Two of these uprights, front and rear, hold the top ring of a robot's frame above its deck. One piece must serve both places.

Datum: the deck's upper face, and the robot's vertical axis.

- Ring underside: 617 mm above the deck. Both plates are 5 mm thick, with 6.6 mm holes 130 mm from the axis and 13 mm to each side of the post's middle.
- Front post: a flat panel lies on its outer side, 140 mm from the axis, held by M3 screws at heights 166, 406 and 526 mm.
- Rear post: a cable clip on its inner side, M3, at 286 mm. Cables move up to 119 mm from the axis.
- Load: 63 N sideways at the top, a quarter of the pull on the robot's handle.
- Dry interior.
- 600 a year.

Moving cables at 119 mm and the panel at 140 leave 21 mm of depth, so a 40 × 20 mm aluminium profile fits with its flat side outward. It needs only a saw cut at 617 mm, drilling and tapping.

The section has two round ports 26 mm apart, in line with the plates' holes. They are tapped M6, 14 mm deep, at both ends. An M6x16 screw through a 5 mm plate enters 11 mm. Two screws at each end also stop the post from turning.

Held at both ends, the post bends by 63 × 617 / 2 = 19 N m. In its weak direction the section modulus is about 2,500 mm³, so the stress is 8 MPa and the top moves some 0.7 mm.

The M3 cross holes run right through. The front post can therefore take its panel outside, and the rear one its clip inside. Two more cross holes, at 46 and 606 mm, aren't used in these places.

The part in OpenSCAD (millimetres):

```openscad
// Post. A 20 x 40 profile; the cross holes take the board panel, the cable clip or, on the frame's two side posts, a rail.
//
// The origin is the middle of the post's foot, on the deck's upper face and 130 from the robot's axis; -y points outward.
// DECK_TOP, RING_Z and RAIL_SCREWS are heights above the floor.

$fn = 96;

DECK_TOP = 304;
RING_Z = 921;
POST = [40, 20];
POST_PORT = 13;
RAIL_SCREWS = [350, 470, 590, 710, 830, 910];

length = RING_Z - DECK_TOP;
ports = [-POST_PORT, POST_PORT];
eps = 0.01;

module on_top(z) {
    for (x = ports) translate([x, 0, z]) children();
}

module underneath(z) {
    for (x = ports) translate([x, 0, z]) rotate([180, 0, 0]) children();
}

// A place on an upright face: its z points away from the origin, its y up.
module outward(r, z = 0) {
    translate([0, -r, z]) rotate([90, 0, 0]) children();
}

module drill(d, depth) {
    translate([0, 0, -depth]) cylinder(d = d, h = depth + eps);
}

module rounded_rectangle(size, r) {
    offset(r = r) offset(delta = -r) square(size, center = true);
}

module post_section() {
    difference() {
        rounded_rectangle(POST, 1.5);
        rounded_rectangle([14, 10], 2);
        for (x = [-POST[0] / 2, POST[0] / 2])
            translate([x, 0]) rounded_rectangle([4, 8], 1);
        for (x = ports)
            translate([x, 0]) circle(r = 2.5);
    }
}

difference() {
    linear_extrude(height = length) post_section();
    on_top(length) drill(6, 14);
    underneath(0) drill(6, 14);
    for (z = RAIL_SCREWS)
        outward(POST[1] / 2, z - DECK_TOP) drill(3, POST[1] + eps);
}
```
